An installer takes this part off a wall-hung solar inverter to reach the cable terminals, and afterwards it has to keep rain and water jets out again. From the case's middle (x), underside (y) and back (z), the case is 450 wide with its rim at z 179.8, cable glands under it reach forward to z 150, and foam squeezed to 4.2 on the rim pushes with an assumed 0.03 N/mm² × 13,120 mm² = 394 N; four M5 screws at (±213.5, 15) and (±213.5, 272) hold against that, in cups with 12.58 mm knurls and 15 mm countersunk heads. At y 290 it adjoins another cover, water that enters the joint runs down inside it past the foam, a welded-on channel stiffens that edge, and 20,000 are needed a year.

Only four screws hold this cover, about 394 / 4 = 99 N each, so that it comes off quickly. The sheet must therefore be stiff by its shape. A drawn pan has a skirt on three sides and closed corners, and the volume pays for the tool. Aluminium 5052, 2 mm thick, stands outdoor scratches without rusting.

The pan is 464 wide and runs from y −17 to 289.25, just short of the joint. Its skirt is 22 deep and ends at z 164. That overlaps the case by nearly 16 mm and stays 14 mm in front of the glands, so cables needn't be disturbed.

The lower skirt is a level ledge on which the joint's water would stand. Three 5 mm holes at x −120, 0 and 120 drain it. They lie outside the foam and don't open the sealed room.

The screw holes are 12.5 mm, a press fit on the cups' knurls, and are countersunk so that the heads finish flush.

The part in CadQuery (millimetres):

```python
"""Wiring cover."""

import cadquery as cq


def grid(xs, ys):
    return [(x, y) for y in ys for x in xs]


def row(middle, pitch, count):
    return [middle + pitch * (k - (count - 1) / 2) for k in range(count)]


COVER_W, COVER_H, COVER_DEPTH, COVER_CORNER = 464, 716, 22, 20
COVER_T = 2
COVER_EDGE = 4  # radius of the front edge
FRONT = 186
SPLIT, SPLIT_GAP = 290, 1.5
LOWER_SCREWS = grid(row(0, 427, 2), [SPLIT - 18, 15])
CUP_HOLE = 12.5
CUP_HEAD = 15
DRAIN_D, DRAIN_X, DRAIN_Z = 5, row(0, 120, 3), FRONT - 12
CASE_H = 682


def cover_pan():
    """The drawn form that both covers share; its front lies on z = 0."""
    return (
        cq.Workplane("XY")
        .center(0, CASE_H / 2)
        .rect(COVER_W, COVER_H)
        .extrude(-COVER_DEPTH)
        .edges("|Z")
        .fillet(COVER_CORNER)
        .edges(">Z")
        .fillet(COVER_EDGE)
        .faces("<Z")
        .shell(-COVER_T)
    )


lower_side = (
    cq.Workplane("XY")
    .box(2 * COVER_W, COVER_H, 4 * COVER_DEPTH)
    .translate((0, SPLIT - SPLIT_GAP / 2 - COVER_H / 2, 0))
)
drains = (
    cq.Workplane("XZ")
    .pushPoints(grid(DRAIN_X, [DRAIN_Z - FRONT]))
    .circle(DRAIN_D / 2)
    .extrude((COVER_H - CASE_H) / 2)
)

cover = (
    cover_pan()
    .intersect(lower_side)
    .faces(">Z")
    .workplane(origin=(0, 0, 0))
    .pushPoints(LOWER_SCREWS)
    .cskHole(CUP_HOLE, CUP_HEAD, 90)
    .cut(drains)
)

result = cover
```
